This is the outer side of a free-standing gas cooker. It ties front, back, top and base together. Heights are from the floor, depths from the body's front edge.

- Body: 518 deep, from 95.5 to 837 high.
- Front frame and rail: 3.2 mm rivets at heights 343, 706, 770 and 820, 8 mm in from the outer face.
- Rear panel: 3.5 mm screws at heights 160 and 808, also 8 mm in. Their clip-on nuts need the sheet's edge 8 mm from the hole.
- Three burner rails under the top: rivets 24 mm in, at depths 139, 259 and 379.
- Base, underneath: rivets 15 mm in, at depths 109 and 409. Foot screws of 4.2 mm, 15 mm in, 7 and 23 mm from front and back.
- Base rail: a 1.2 mm steel angle that lies on the bottom ledge, inside, from foot to foot. The base's rivets hold it too, and the foot screws pass through the ledge and bite in it.
- A lead runs up inside at depth 200, 4 mm in from the outer face.
- Load: 270 N down to the front foot.
- Wiped with wet, greasy cloths.
- 200,000 a year, half for each side.

The load is small for a sheet of this size, so the panel's real problem is drumming and denting. I press it from 0.5 mm DC01 steel and sink the middle field by 2 mm inside a 60 mm border. The field's sloped edge stiffens the sheet, and its inner face still clears the lead by 1.5 mm.

All four edges are flanged. The upright flanges are 16 mm wide, which puts the holes 8 mm from the edge as the clip nuts need. The top and bottom ledges are 30 mm wide and hold the rivets 24 and 15 mm in. Corner reliefs separate the flanges, so each is a plain bend and no corner has to be drawn.

Front and rear flanges carry the same holes, and the ledges are symmetrical about mid-depth. One pressing, turned round, therefore serves both sides. Holes are pierced after forming, and powder coating protects the sheet from wet cleaning. The coating also narrows the holes: at about 0.07 mm thick, it would close a 3.3 mm hole to 3.16 mm, too small for 3.2 mm rivets. The thirteen rivet holes are therefore pierced at 3.5 mm, which leaves 3.36 mm.

CAD program (CadQuery, mm):

```python
"""Side panel."""

import cadquery as cq

HALF, DEPTH, FOOT_H, TOP = 358, 518, 95, 837
T = 0.5
BASE_T = 0.5
SIDE_LIP, SIDE_LEDGE = 16, 30  # upright and level flanges of a side
LIP_X = HALF - SIDE_LIP / 2
FLOOR_Z = FOOT_H + BASE_T
RIVET_HOLE = 3.5  # for 3.2 blind rivets; powder coating closes a hole by 0.14
CLEAR_4 = 4.5
FRAME_RIVET_Z = (343, 706)
RAIL_RIVET_Z = (770, 820)
REAR_SCREW_Z = (160, 808)
SIDE_BORDER, SIDE_SUNK, SIDE_R = 60, 2, 2  # a sunk field stiffens each side
LEDGE_X = 343
FOOT_HOLES = [(LEDGE_X, 7), (LEDGE_X, 23), (280, 14)]  # a triangle, so that a foot can't fold either way; the third lies beyond the side's ledge
BURNER_ROW = 120
ROW_Y = [DEPTH / 2 + k * BURNER_ROW for k in (-1, 0, 1)]
RAIL_RIVET_X = 334
SIDES = (1, -1)

HEIGHT = TOP - FLOOR_Z
MIDDLE = (FLOOR_Z + TOP) / 2
FIELD_W, FIELD_H = DEPTH - 2 * SIDE_BORDER, HEIGHT - 2 * SIDE_BORDER


def holes(d, plane, origin, places, reach=4):
    """Pins to cut holes with, reaching to both sides of a plane."""
    return cq.Workplane(plane, origin=origin).pushPoints(places).circle(d / 2).extrude(reach, both=True)


def side_panel_form():
    """x runs along the depth from its middle, y up, z out of the range."""
    field = cq.Sketch().rect(FIELD_W, FIELD_H).vertices().fillet(25)
    around_field = cq.selectors.BoxSelector(
        (-FIELD_W / 2 - 1, MIDDLE - FIELD_H / 2 - 1, -SIDE_SUNK - 1),
        (FIELD_W / 2 + 1, MIDDLE + FIELD_H / 2 + 1, 1),
    )
    return (
        cq.Workplane("XY", origin=(0, MIDDLE, 0))
        .rect(DEPTH, HEIGHT)
        .extrude(-SIDE_LEDGE)
        .edges("|Z or >Z")
        .fillet(SIDE_R)
        .faces(">Z")
        .workplane(origin=(0, MIDDLE, 0))
        .placeSketch(field)
        .cutBlind(-SIDE_SUNK, taper=60)
        .edges(around_field)
        .filter(lambda e: abs(e.startPoint().z - e.endPoint().z) < 1e-4)
        .fillet(4)
    )


side = side_panel_form().faces("<Z").shell(-T)

# corner reliefs
side = side.cut(
    cq.Workplane("XY", origin=(0, MIDDLE, 0))
    .rarray(DEPTH, HEIGHT, 2, 2)
    .box(2 * SIDE_R + 2, 2 * SIDE_R + 2, 3 * SIDE_LEDGE)
)
side = side.cut(
    cq.Workplane("XY", origin=(0, MIDDLE, -SIDE_LIP))
    .rect(DEPTH + 2, HEIGHT - 2 * SIDE_R)
    .extrude(-SIDE_LEDGE)
)

for s in SIDES:
    lip = (s * DEPTH / 2, 0, 0)
    side = side.cut(holes(RIVET_HOLE, "YZ", lip, [(z, LIP_X - HALF) for z in FRAME_RIVET_Z + RAIL_RIVET_Z]))
    side = side.cut(holes(CLEAR_4, "YZ", lip, [(z, LIP_X - HALF) for z in REAR_SCREW_Z]))

top, floor = (0, TOP, 0), (0, FLOOR_Z, 0)
side = side.cut(holes(RIVET_HOLE, "XZ", top, [(y - DEPTH / 2, RAIL_RIVET_X - HALF) for y in ROW_Y]))
side = side.cut(holes(RIVET_HOLE, "XZ", floor, [(k * 150, LEDGE_X - HALF) for k in SIDES]))
side = side.cut(
    holes(CLEAR_4, "XZ", floor, [(s * (DEPTH / 2 - y), x - HALF) for s in SIDES for x, y in FOOT_HOLES[:2]])
)

result = side
```
